One shaft carries a servo motor's rotor and encoder and drives the machine. Datum: the motor's mounting face, + forward.

- Output: plain 14 h6, to +30
- Front bearing 15 x 11, from -0.5 to -11.5, pushed rearward against the shaft
- Rotor pack: bore 17, from -14 to -60; its core has a key 2.9 wide, reaching in to 7.4 from the axis, and slides on from behind
- Rear bearing 10 x 8, from -70 to -78, clamped by the encoder hub behind it
- Hub: bore 8, room for the shaft to -85.3; held by an M3 screw whose tip reaches -78; a 1.5 pin at radius 3.2, in line with the core's key, reaches -81.8, and up to 0.4 further with thin shims
- 245 N sideways at +25, 74 N thrust, 4.46 N m peak, 6000 rpm
- Bearings and output must run true to each other
- 100,000 a year

The side load acts 31 ahead of the front bearing's middle, so the 15 journal bends under 7.6 N m, which is 23 MPa. Peak torque adds 8 MPa of shear in the 14 end. Plain C45 is ample; the fits set the diameters.

It is turned from bar and ground between centres, so output and journals share one axis. Grinding reliefs 0.2 deep let the rings seat square.

From a 20 collar, which stops bearing and rotor pack, the diameter only falls toward the rear: 17, 12.5, 10, 8. Everything behind goes on in order. The core's keyway is 3 wide and 1.3 deep and opens onto the 12.5 neck, so the key enters from there.

The rear journal ends 0.3 inside its bearing, so the hub clamps the ring and not the shoulder. The hub's keyway is milled in line with the core's and is 4.5 long, well past the pin's tip. Past the grinding centre, the M3 thread gives the screw about 5.6 of hold.

CAD program (CadQuery, mm):

```python
"""Shaft. Origin in the plane of the mounting face."""

from math import radians, tan
import cadquery as cq

BAND_END = 70
OUTPUT_D, OUTPUT_L = 14, 30
TIE_D = 3
LEAD_IN = 0.3
FRONT_BEARING, REAR_BEARING = (15, 35, 11, 21.4), (10, 26, 8, 15.1)
FRONT_BEARING_AT, REAR_BEARING_AT = 0.5, BAND_END
JOURNAL_M5 = 0.01
STACK = 40
STACK_AT = 17
CORE_SEAT_D = 17
CORE_PLAY = 0.05
PLATE_T = 3
KEYWAY_W = 3
KEYWAY_H = 1.3
KEYWAY_START = 2.8
COLLAR_D, REAR_NECK_D, HUB_SEAT_D, HUB_PLAY, SHAFT_END = 20, 12.5, 8, 0.01, 84.5
HUB_PIN_R = 3.2
HUB_KEYWAY = (1.6, 4.5)
RELIEF_W = 1
RELIEF_H = 0.2
END_CHAMFER = 0.5
CENTRE_HOLE = 3
REAR_CENTRE = 4
HUB_THREAD = 8


def revolved(*points):
    """A closed outline of (radius, z), revolved about Z."""
    return cq.Workplane("XZ").polyline(points).close().revolve(360, (0, 0, 0), (0, 1, 0))


COLLAR_AT, SEAT_AT, SEAT_END = FRONT_BEARING_AT + FRONT_BEARING[2], STACK_AT - PLATE_T, STACK_AT + STACK + PLATE_T
REAR_JOURNAL_END = REAR_BEARING_AT + REAR_BEARING[2] - 0.3
SHAFT_STEPS = [  # diameter, from z, to z
    (OUTPUT_D, OUTPUT_L, 0),
    (FRONT_BEARING[0] + JOURNAL_M5, 0, -COLLAR_AT),
    (COLLAR_D, -COLLAR_AT, -SEAT_AT),
    (CORE_SEAT_D - CORE_PLAY, -SEAT_AT, -SEAT_END - LEAD_IN),
    (REAR_NECK_D, -SEAT_END - LEAD_IN, -REAR_BEARING_AT),
    (REAR_BEARING[0] + JOURNAL_M5, -REAR_BEARING_AT, -REAR_JOURNAL_END),
    (HUB_SEAT_D - HUB_PLAY, -REAR_JOURNAL_END, -SHAFT_END)]
SHAFT_RELIEFS = [(1, -COLLAR_AT + RELIEF_W), (3, -SEAT_AT), (5, -REAR_BEARING_AT)]  # step, and the z at which its grinding relief begins
HUB_DRILL = 2.5

shaft = revolved((0, OUTPUT_L), *[(d / 2, z) for d, *ends in SHAFT_STEPS for z in ends], (0, -SHAFT_END))
for k, (d, front, rear) in enumerate(SHAFT_STEPS):
    if k == 2:
        continue
    z = front if k < 2 else rear
    shaft = (
        shaft.edges("%CIRCLE")
        .filter(lambda e: abs(e.Center().z - z) < 1e-3 and abs(e.radius() - d / 2) < 1e-3)
        .chamfer(LEAD_IN if k else END_CHAMFER)
    )
for k, z in SHAFT_RELIEFS:
    r = SHAFT_STEPS[k][0] / 2
    shaft = shaft.cut(revolved(
        (r - RELIEF_H, z), (r + 0.1, z), (r + 0.1, z - RELIEF_W), (r - RELIEF_H, z - RELIEF_W)))

keyway = (
    cq.Workplane("YZ")
    .workplane(offset=CORE_SEAT_D / 2 - KEYWAY_H)
    .center(0, -SEAT_AT - KEYWAY_START - (STACK + 2 * PLATE_T) / 2)
    .slot2D(STACK + 2 * PLATE_T + KEYWAY_W, KEYWAY_W, 90)
    .extrude(2 * KEYWAY_H)
)
hub_keyway = (
    cq.Workplane("YZ")
    .workplane(offset=HUB_PIN_R - HUB_KEYWAY[0] / 2)
    .center(0, -SHAFT_END)
    .slot2D(2 * HUB_KEYWAY[1], HUB_KEYWAY[0], 90)
    .extrude(2 * HUB_KEYWAY[0])
)
shaft = shaft.cut(keyway).cut(hub_keyway)

# centres for grinding, and the hub screw's thread
front_centre = revolved(
    (0, OUTPUT_L), (CENTRE_HOLE / 2, OUTPUT_L), (0, OUTPUT_L - CENTRE_HOLE / 2 / tan(radians(30))))
rear_centre = revolved(
    (0, -SHAFT_END), (REAR_CENTRE / 2, -SHAFT_END), (0, -SHAFT_END + REAR_CENTRE / 2 / tan(radians(30))))
rear_end = cq.Workplane("XY", origin=(0, 0, -SHAFT_END))
shaft = (
    shaft.cut(front_centre)
    .cut(rear_centre)
    .cut(rear_end.circle(TIE_D / 2).extrude(HUB_THREAD))
    .cut(cq.Workplane("XY", origin=(0, 0, -SHAFT_END)).circle(HUB_DRILL / 2).extrude(HUB_THREAD + 1.5))
)

result = shaft
```
